- Right half of the fairing round a helicopter's swashplate and over its motor.
- Datum: x aft of the mast's axis, y right of the centre plane, z above the ground, in mm.
- It meets the left half at y = 0, and the body below at z = 336.5, where that is 40 to 46 wide from the centre, and 49 at the side cover, which begins at x −2.5.
- Frame: outer face at y = 34. There is an M3 thread at x 70, z 324. At x −88.5, z 325 an M3 screw passes a 2.5 mm gap between frame and body shell.
- The rear cowl begins at x = 82.5. Its lug, face at y = 42.2, takes a thread-forming screw at x 72, z 360.
- A lid rests on the upper edge, from x 35, z 376 to x 82, z 364.
- Moving links run between z 335 and 380 and reach y = 40.5, near z 365 with the swashplate tilted; a fixed guide at x = −38 reaches z 397.
- It must come off with the rotor head in place.
- 30 a year.

Because the rotor head stays on, the cowl splits at the centre plane and each half moves away sideways, once the body shell and the side cover outside its lugs are off. The top is left open for mast and guide.

Round the swashplate it forms a tower with a round nose. Half its width falls from 47 mm at the bottom to 43 mm at z = 389. With walls of 2.3 mm at the sides and 1.9 mm at the slanting nose, it still clears the moving links by about 1.5 mm, least where the nose begins to curve in. Ahead of the tower a low deck runs forward to x = −133 and covers the motor.

Two lugs reach down to the frame. Both are 2.5 mm thick, so the front one fills the gap under the body shell and shares the screw there. At the rear, a sunk screw seat draws the wall onto the next cowl's lug. The upper edge slopes down aft to receive the lid.

PA12 printed from powder suits thirty a year: lugs, tower and deck come out as one piece.

CAD program (FreeCAD, mm):

```python
"""Right cowl."""

import math
import FreeCAD as App
import Part
from FreeCAD import Vector

RIGHT = Vector(0, 1, 0)
CLEAR = {2.2: 2.5, 2.5: 2.9, 3: 3.4, 4: 4.5}
GAP = 0.3  # between printed modules
FRAME_Y, FRAME_T = 32, 2
FRAME_OUT = FRAME_Y + FRAME_T
BODY_Y = 47
WALL = 2
SEAT_D = 6.6
DECK_Z = 336.5
ARM_SCREWS = [(-124, 325), (-88.5, 325), (-53, 325)]
COWL_Z = DECK_Z + GAP
TURRET_ROWS = [(COWL_Z, -33, BODY_Y), (389, -1, 43)]  # z, centre of the round nose, half width
COWL_EDGE = [(-3, 389), (28, 378), (82, 364), (174, 351)]
# the deck starts 1 mm low and is trimmed flat at COWL_Z
DECK_ROWS = [(x, [(w, COWL_Z - 1), (w, z - c), (w - 3 * c, z)]) for x, w, z, c in [(-133, 39, 340, 1), (-128, 43, 343.5, 2), (-68, 45, 354, 4), (-45, 45, 356, 4)]]
COWL_TABS = [ARM_SCREWS[1], (70, 324)]
TAB_T = 2.5
COWL_LAP_SCREW = (72, 360)


def slab(points, y0, y1):
    """A side outline (x, z) from y0 to y1."""
    outline = [Vector(x, y0, z) for x, z in points]
    return Part.Face(Part.makePolygon(outline + outline[:1])).extrude(RIGHT * (y1 - y0))


def block(x, y, z):
    return Part.makeBox(x[1] - x[0], y[1] - y[0], z[1] - z[0], Vector(x[0], y[0], z[0]))


def hole(x, y, z, d, depth):
    return Part.makeCylinder(d / 2, depth, Vector(x, y, z), RIGHT)


def inset(points, gaps):
    """The polygon with each edge moved inward by its gap."""
    lines = []
    for a, b, gap in zip(points, points[1:] + points[:1], gaps):
        u, v = (a[1] - b[1]) / math.dist(a, b), (b[0] - a[0]) / math.dist(a, b)
        lines.append((u, v, u * a[0] + v * a[1] + gap))
    return [((c * e - f * b) / (a * e - d * b), (a * f - d * c) / (a * e - d * b)) for (a, b, c), (d, e, f) in zip(lines[-1:] + lines, lines)]


def skin(rows, wall=0, opening=""):
    """A faceted body through its rows. With wall: the room inside, which runs out through the sides named in opening."""
    wires = []
    for k, (x, half) in enumerate(rows):
        points = half + [(-y, z) for y, z in half[::-1]]
        if wall:
            gap = lambda side: -0.6 if side in opening else wall
            flank = [wall] * (len(half) - 1)
            points = inset(points, flank + [gap("top")] + flank + [gap("bottom")])
            x += gap("front") * (k == 0) - gap("rear") * (k == len(rows) - 1)
        outline = [Vector(x, y, z) for y, z in points]
        wires.append(Part.makePolygon(outline + outline[:1]))
    return Part.makeLoft(wires, True, True)


def turret_section(z, x, half, end):
    nose = Part.Arc(Vector(x, half, z), Vector(x - half, 0, z), Vector(x, -half, z))
    corners = [Vector(x, -half, z), Vector(end, -half, z), Vector(end, half, z), Vector(x, half, z)]
    sides = [Part.LineSegment(a, b).toShape() for a, b in zip(corners, corners[1:])]
    return Part.Wire([nose.toShape()] + sides)


def frame_tab(x, z, wall_y):
    """A lug that reaches from a cowl's wall down to the side frame."""
    foot = block((x - 6, x + 6), (FRAME_OUT, wall_y), (COWL_Z, COWL_Z + 3))
    lug = block((x - 6, x + 6), (FRAME_OUT, FRAME_OUT + TAB_T), (z - 5, COWL_Z + 3))
    lug = lug.makeFillet(2, [e for e in lug.Edges if e.BoundBox.YLength > TAB_T / 2])
    lug = lug.cut(hole(x, FRAME_OUT, z, CLEAR[3], TAB_T))
    return foot.fuse(lug).removeSplitter()


def make_right_cowl():
    end = COWL_EDGE[2][0]
    turret = Part.makeLoft([turret_section(*row, end) for row in TURRET_ROWS], True, True)
    deck = skin(DECK_ROWS).cut(block((-500, 500), (-200, 200), (0, COWL_Z)))
    cowl = turret.fuse(deck).removeSplitter()
    cowl = cowl.cut(Part.makeLoft([turret_section(z + up, x, half - WALL - 0.3, end + 1) for (z, x, half), up in zip(TURRET_ROWS, (-0.1, 0.1))], True, True))
    cowl = cowl.cut(skin(DECK_ROWS[1:], WALL, "bottom rear"))
    cowl = cowl.cut(slab([*COWL_EDGE, (COWL_EDGE[-1][0], 400), (COWL_EDGE[0][0], 400)], -60, 60))
    # Leaves the half at +Y, short of the seam.
    cowl = cowl.cut(block((-500, 500), (-200, GAP / 2), (0, 500)))
    for (x, z), wall_y in zip(COWL_TABS, (43.5, 46)):
        cowl = cowl.fuse(frame_tab(x, z, wall_y)).removeSplitter()
    x, z = COWL_LAP_SCREW
    cowl = cowl.cut(hole(x, 40, z, CLEAR[3], 10))
    cowl = cowl.cut(hole(x, COWL_LAP_Y + 2.5, z, SEAT_D, 10))
    return cowl.removeSplitter()


COWL_LAP_Y = 42.2

result = make_right_cowl()
Part.show(result)
```
